- A propeller's spinner has two open slots at its rear. This piece fills them behind the blades' yoke and closes the spinner's back.
- Datum: the shaft's axis, x aft from the yoke's rear face.
- Hub that it sits on: 22 mm in diameter, from x = 0 to 9.5, where a 24 mm collar begins.
- The yoke's rear face, 16 mm wide, stands at x = 0, where the propeller's nut clamps it against the hub's end.
- Spinner: 43 mm across at x = 9.5 and slightly narrower forward, with a 1.5 mm wall. Its slots lie opposite each other, 19.3 mm wide, and are open to the rear.
- It turns at up to 6,000 rpm and must stay balanced.
- Rain, grass, −20 to +50 °C.
- A year's need is 100.

The piece needs no screw of its own. A sleeve 9.2 mm long sits in the 9.5 mm between yoke and collar, so it is held endways, with 0.3 mm of play, as soon as the yoke is on. Its bore is 22.3 mm, an easy fit on the 22 mm hub but too small to pass the collar.

A sleeve of the full 9.5 mm would have no end play. Sintering can add 0.2 mm and paint a little more, and a long sleeve would keep the yoke off the hub's end: the nut would then clamp on nylon, which creeps and lets the propeller work loose. The front face of sleeve and blocks therefore lies at x = 0.3.

Two blocks reach out from the sleeve to the spinner's outer surface. They are 18.7 mm wide, 0.3 mm clear on each side of the slots, so the spinner slides over them and carries them round. A 2 mm disc, 39.4 mm across, closes the rest of the back just inside the spinner's wall.

Sintered PA12 gives the curved block ends and the thin sleeve in one light piece. Each block weighs about 1.4 g, so at 6,000 rpm it pulls outward with only 0.0014 kg × 0.017 m × 628² = 9 N. The two sides are alike, which keeps the balance. White paint matches the spinner.

The part in CadQuery (millimetres):

```python
"""Spinner back. Here x runs aft from the spinner's tip, so the yoke's rear face, the brief's x = 0, lies at x = 42.5."""

import cadquery as cq

PLAY = 0.3  # round the blocks and the disc
END_PLAY = 0.3  # behind the yoke, so that the propeller's nut never clamps on nylon
PRINTED = 0.3
SPINNER = [(0, 3.8), (6, 9.5), (16, 15), (32, 19.5), (52, 21.5)]  # x, radius
SPINNER_WALL = 1.5
SPINNER_MOUTH = 19  # behind the yoke the slots widen to pass the blade screws' heads; the back plate fills them
FOLD_X = 37
YOKE_T = 11
DRIVER_D = 22

front, (end, radius) = FOLD_X + YOKE_T / 2 + END_PLAY, SPINNER[-1]

spinner_cone = (
    cq.Workplane("XY")
    .moveTo(*SPINNER[0])
    .spline(SPINNER[1:], includeCurrent=True)
    .lineTo(end, 0)
    .lineTo(SPINNER[0][0], 0)
    .close()
    .revolve(360, (0, 0, 0), (1, 0, 0))
)
block = cq.Workplane("YZ", origin=(front, 0, 0)).rect(SPINNER_MOUTH - PLAY, 4 * radius).extrude(end - front)
rear = cq.Workplane("YZ", origin=(end, 0, 0))
disc = rear.circle(radius - SPINNER_WALL - PLAY).extrude(-2)
hub = rear.circle((DRIVER_D + 4) / 2).extrude(front - end)

back = (
    spinner_cone.intersect(block)
    .union(disc)
    .union(hub)
    .cut(rear.circle((DRIVER_D + PRINTED) / 2).extrude(-end))
    .faces(">X")
    .edges(cq.selectors.RadiusNthSelector(0))
    .chamfer(0.5)  # a lead-in at the bore's mouth
)

result = back
```
